One pin serves as the hinge for both moving arms of a pocket fibre cleaver. Positions are from the tool's centre plane.

- It passes through 3 mm reamed holes in two fixed cheeks, each from 6.5 to 8.0 mm out, and in the two arms between them.
- The outer arm's walls are centred 5.2 mm out. A hard squeeze puts 280 N on them together, across the pin.
- Play shows up larger at the blade, so keep it small, but both arms must turn freely.
- Retention: DIN 6799 clips of size 2.3, 0.6 mm thick, in recesses outside the cheeks. It must be possible to take the pin out again.
- The whole tool may be 25 mm wide.
- Damp and sweat. 8,000 a year.

Each side carries 140 N from an arm wall at 5.2 mm to the middle of a cheek at about 7.2 mm. Bending is therefore 140 x 2.05 / (π x 2.96³ / 32) = 113 MPa, about half the yield of stainless 303. This steel also turns well and resists sweat.

The pin is ground to 2.96 mm, which leaves 0.04 mm of play in the reamed holes. Taking the play off the pin lets all the holes use one standard reamer.

There is no head. Two equal grooves, 2.3 mm in diameter and 0.7 mm wide, take the clips, so the pin can go in or out from either side. The grooves start 8.3 mm from the centre, 0.3 mm outside the cheeks and clear of the loaded length. At 20 mm long, the pin keeps 1 mm of metal beyond each groove. Chamfers of 0.4 mm lead it through the stacked holes.

CAD program (FreeCAD, mm):

```python
"""Pivot pin."""

import FreeCAD as App
import Part
from FreeCAD import Vector

pin_d, pin_l, pin_chamfer = 2.96, 20, 0.4
pin_groove_d, pin_groove_w, pin_groove_y = 2.3, 0.7, 8.3

grooves = []
for z in (-pin_groove_y - pin_groove_w, pin_groove_y):
    outer = Part.makeCylinder(pin_d, pin_groove_w, Vector(0, 0, z))
    core = Part.makeCylinder(pin_groove_d / 2, pin_groove_w, Vector(0, 0, z))
    grooves.append(outer.cut(core))

pin = Part.makeCylinder(pin_d / 2, pin_l, Vector(0, 0, -pin_l / 2))
rims = [e for e in pin.Edges if isinstance(e.Curve, Part.Circle)]
pin = pin.makeChamfer(pin_chamfer, rims)
for groove in grooves:
    pin = pin.cut(groove)

result = pin
Part.show(result)
```
